The rudder of our 6 m survey drone is a hollow blade. Its hinge pins and its control lever sit on the inner face; please design the piece that closes the outer face, which is flat.

Measure everything aft from the hinge line and square to it. The fin's skin stops 1.35 mm ahead of the line. The rudder's spar stands from 18 to 21 mm, a closing strip from 55 to 68 mm, and the trailing edge is at 82.8 mm. The rudder is 476 mm long along the hinge, and both ends are cut at 60.6° to it. The pins lie 10 mm inside the outer face, and the blade swings 25° each way. A stalled servo twists it with 6.5 N·m; the box inside encloses about 230 mm². It lives in sun and light rain. We need 200 a year, for left and right rudders.

The face is flat, so a 1 mm ABS sheet cut by laser does it, with no forming tool. Bare ABS turns brittle in the sun, so the outside is painted white; the inside stays bare for the adhesive. The outline is a parallelogram, 476 mm along the hinge and 75.6 mm wide. With nothing mounted on this face it needs no openings, and turned over it fits the other rudder; so 100 sheets a year are painted on one face and 100 on the other.

The front edge decides the fit. It stands 7.2 mm behind the hinge line. At 25° it swings forward, because the pins lie 10 mm away on the far side: 7.2 cos 25° - 10 sin 25° leaves it 2.3 mm behind the line and 3.6 mm from the fin's skin.

At the back the sheet runs 15 mm past the closing strip to the trailing edge. It is bonded to spar, strip and ribs, so it also carries twist. If one stretch took the whole stall torque, 6500 / (2 x 230 x 1) gives 14 MPa in shear, which ABS bears; steady use is far lower.

The model, in CadQuery:

```python
"""Rudder outer skin."""

import math
import cadquery as cq


def tan(angle):
    return math.tan(math.radians(angle))


FIT = 0.05  # between flat faces that are bonded
TAIL_SIDE = (0.019, (0.06, 0.042), 0.22, 0.36, 0.056)
TAIL_WALL = 1
TAIL_FLAP = 95
HINGE_GAP = 1.2
FIN_SPAN = 400
FIN_LEAD = (2870, 3400)
FIN_CHORD = (580, 275)
FIN_TIP_ROWS = [(0, 0, 0, 1, 0), (8, 14, -4, 0.95, 0), (15, 36, -8, 0.75, 0), (20, 75, -11, 0.48, 0), (23, 140, -13, 0.18, 0)]
RUDDER_FOOT = 8

ends = (RUDDER_FOOT, FIN_SPAN + FIN_TIP_ROWS[-1][0])
station = 132
travel = (-25, 25)
side = -1
slope = TAIL_SIDE[4]
sweep = (FIN_LEAD[1] + FIN_CHORD[1] - FIN_LEAD[0] - FIN_CHORD[0]) / FIN_SPAN


def trail(x):
    """y of the trailing edge."""
    return FIN_LEAD[0] + FIN_CHORD[0] + sweep * x


def hinge(x, aft=0):
    """y of a line that lies aft of the hinge line, measured square to it."""
    return trail(x) - TAIL_FLAP + aft * math.hypot(1, sweep)


def surface_point(x, y):
    return cq.Vector(x, y, side * (TAIL_WALL + FIT + slope * (trail(x) - y)))


# A frame on the straight run over the hinge line: z out of the skin, y aft and square to the hinge.
out = cq.Vector(-slope * sweep, slope, side).normalized()
origin = surface_point(station, hinge(station)) - out * (TAIL_WALL / 2)
place = cq.Plane(origin=origin, xDir=cq.Vector(side, side * sweep, 0), normal=out)

deep = 2 * TAIL_WALL + 2 * slope * TAIL_FLAP
closing = -travel[0]
front = HINGE_GAP + round(deep * tan(closing) + 0.5)
corners = [(x, hinge(x, front)) for x in ends] + [(x, trail(x)) for x in ends[::-1]]
corners = [place.toLocalCoords(surface_point(x, y)).toTuple()[:2] for x, y in corners]

result = cq.Workplane("XY").polyline(corners).close().extrude(TAIL_WALL / 2, both=True)
```
